This frame closes the front of a battery case around four drawer mouths. Datum: x from the middle, y back from its front face, z from the case underside.

It fits between sides 429 apart, floor at z 1.5 and cover at z 128.5. Modules 93 × 113.1 run on the floor at x ±52.5, ±157.5; give them 1 a side and 1.5 above.

Receptacles sit 18 left of each module's centre: M3 screws 26 either side at z 121.6, tails 38 wide at z 117.7–124.7.

Bars behind x 0, ±105 take M3 screws at z 121.2; M4 thumbscrews pass at x ±105, z 15 and 100. Cover screws, M3: y 13, x ±25, ±130, ±179. Side rivets, 3.2: y 9, z 47.3, 82.7.

Bezel latches, 17 high, pass along both sides at z 25, 105; a 15 high blade at z 65 needs 0.2 play.

Loads: plugs pushed by hand. 4,000 yearly.

The mouths take most of the sheet: four notches of 95 × 114.6 mm, open at the floor so that trays meet no sill. They leave 10 mm uprights, which the bars behind stiffen.

The receptacle tails need windows 38.6 mm wide. These run into the mouths below and leave only 3.6 mm of sheet above, so the top edge is folded back 22 mm. That flange stiffens the header and takes the cover screws.

I use 1.2 mm DC01 steel, punched, folded and powder coated. M3 threads sit in collars 1 mm deep, which gives 2.2 mm of thread instead of 1.2.

Each side has two short flanges, 20 mm high, at the rivets. Between and beyond them the edge is notched to 4.5 mm from the case side: 22 mm high for each latch and 15.4 mm for the blade, which sets the bezel's height.

The frame measures 428.7 mm over the side flanges, 0.15 mm a side less than the gap between the case's bare sides. Both parts are coated: at about 0.07 mm on each of the four faces that meet, a frame of the full 429 mm would be 0.28 mm too wide. This one has 0.02 mm left.

CAD program (FreeCAD, mm):

```python
"""Front frame."""

import math

import FreeCAD as App
import Part
from FreeCAD import Vector

WIDTH = 432
HEIGHT = 130
MID = HEIGHT / 2
SKIN, PANEL = 1.5, 1.2  # chassis and cover; inner panels, rear panel and doors
INNER_W, INNER_H = WIDTH - 2 * SKIN, HEIGHT - 2 * SKIN
FIT = 0.15  # room for the coats beside each side flange
RIM, TOP_RIM, RIM_HOLE = 16, 22, 9  # flanges of the inner panels, and their fasteners from the web
FRAME_RIM = 20  # length of the side flanges
COVER_XS, COVER_EDGE = (-179, -130, -25, 25, 130, 179), 13
SPINE_H = 12
SINK_HOLE = 3.4
COLLAR_H = 1  # tapped M3 collars
CLEAR = {3: 3.4, 4: 4.5, 5: 5.5}
LATCH_PITCH = 80
LATCH_PLAY = 0.2
LATCH_NOTCH = 22
PILOT_W = 15
BLOCK_H = 101
HEADROOM = 9.5
TRAY_T = 0.8
TRAY_W = 93
LINER_T = 0.5
DECK = TRAY_T + LINER_T + BLOCK_H  # top of the blocks
MODULE_H = DECK + HEADROOM + LINER_T + TRAY_T
BAY_PITCH = 105
BAY_PLAY = 1
TOP_PLAY = 1.5
BAY_XS = [(i - 1.5) * BAY_PITCH for i in range(4)]
BAY_W, BAY_H = TRAY_W + 2 * BAY_PLAY, MODULE_H + TOP_PLAY  # the mouths; walls and roof stand a little further off
MULLION_XS = (-BAY_PITCH, 0, BAY_PITCH)
WALL_H = INNER_H - SPINE_H
ROOF_TOP = SKIN + WALL_H + PANEL
THUMB_ZS = (15, 100)
PORT_X = -18
PORT_BODY = (42, 11, 16)
PORT_TAIL = (38, 7, 20)
PORT_PITCH = 52
PORT_Z, TAIL_Z = SKIN + BAY_H + PORT_BODY[1] / 2, ROOF_TOP + PORT_TAIL[1] / 2
SIDES = (-1, 1)

# The frame lies on its face, seen from behind: x runs opposite to the case's, y is up from its middle
PORT_XS = [x - PORT_X for x in BAY_XS]
POST_TOP_SCREWS = [(x, TAIL_Z - MID) for x in MULLION_XS]
FRAME_RIM_Z = (PILOT_W + FRAME_RIM) / 2 + LATCH_PLAY  # the frame's side flanges lie above and below the bezel's blades
FRAME_RIVETS = [(k * FRAME_RIM_Z, RIM_HOLE) for k in SIDES]
THUMBS = [(s * BAY_PITCH, z - MID) for s in SIDES for z in THUMB_ZS]
PORT_SCREWS = [(x + s * PORT_PITCH / 2, PORT_Z - MID) for x in PORT_XS for s in SIDES]


def flange(t, reach, leg, length, middle=0, turn=0):
    """A bend of inner radius t and its leg, with the outer face at x = reach, turned about z."""
    x, k = reach - 2 * t, math.sqrt(0.5)
    y = middle - length / 2
    outer = Part.Arc(
        Vector(x, y, 0),
        Vector(x + 2 * t * k, y, 2 * t * (1 - k)),
        Vector(reach, y, 2 * t),
    ).toShape()
    sides = Part.makePolygon([
        Vector(reach, y, 2 * t),
        Vector(reach, y, leg),
        Vector(reach - t, y, leg),
        Vector(reach - t, y, 2 * t),
    ])
    inner = Part.Arc(
        Vector(reach - t, y, 2 * t),
        Vector(x + t * k, y, 2 * t - t * k),
        Vector(x, y, t),
    ).toShape()
    end = Part.makeLine(Vector(x, y, t), Vector(x, y, 0))
    profile = Part.Face(Part.Wire([outer, *sides.Edges, inner, end]))
    return profile.extrude(Vector(0, length, 0)).rotated(Vector(0, 0, 0), Vector(0, 0, 1), turn)


def holes(spots, d):
    return [Part.makeCylinder(d / 2, PANEL, Vector(x, y, 0)) for x, y in spots]


def windows(spots, length, width):
    return [Part.makeBox(length, width, PANEL, Vector(x - length / 2, y - width / 2, 0)) for x, y in spots]


def collars(body, spots, axis, t):
    """Tapped collars that start at the spots and stand out beyond the sheet along the axis."""
    body = body.fuse([Part.makeCylinder((3 + t) / 2, t + COLLAR_H, spot, axis) for spot in spots])
    return body.cut([Part.makeCylinder(3 / 2, t + COLLAR_H, spot, axis) for spot in spots])


# An upright panel between the chassis's sides, flanged at the top and both ends
width = INNER_W - 2 * FIT
web_w, web_h = width - 4 * PANEL, INNER_H - 4 * PANEL
part = Part.makeBox(web_w, web_h, PANEL, Vector(-web_w / 2, -web_h / 2, 0))
flanges = [flange(PANEL, INNER_H / 2, TOP_RIM, INNER_W - 10, turn=90)]
for turn in (0, 180):
    for middle in (-FRAME_RIM_Z, FRAME_RIM_Z):
        flanges.append(flange(PANEL, width / 2, RIM, FRAME_RIM, middle, turn))
part = part.fuse(flanges).removeSplitter()

latches = [(sx * INNER_W / 2, sy * LATCH_PITCH / 2) for sx in SIDES for sy in SIDES]
pilots = [(s * INNER_W / 2, 0) for s in SIDES]
rivets = [
    Part.makeCylinder(SINK_HOLE / 2, WIDTH, Vector(-WIDTH / 2, y, z), Vector(1, 0, 0))
    for y, z in FRAME_RIVETS
]
for cutters in (
    windows([(x, (BAY_H - INNER_H) / 2) for x in BAY_XS], BAY_W, BAY_H),
    windows([(x, TAIL_Z - 2 - MID) for x in PORT_XS], PORT_TAIL[0] + 0.6, PORT_TAIL[1] + 4.4),
    windows(latches, 9, LATCH_NOTCH),
    windows(pilots, 9, PILOT_W + 2 * LATCH_PLAY),
    rivets,
    holes(POST_TOP_SCREWS, CLEAR[3]),
    holes(THUMBS, CLEAR[4]),
):
    part = part.cut(cutters)

part = collars(part, [Vector(x, INNER_H / 2, COVER_EDGE) for x in COVER_XS], Vector(0, -1, 0), PANEL)
part = collars(part, [Vector(x, y, 0) for x, y in PORT_SCREWS], Vector(0, 0, 1), PANEL)

result = part.removeSplitter()
Part.show(result)
```
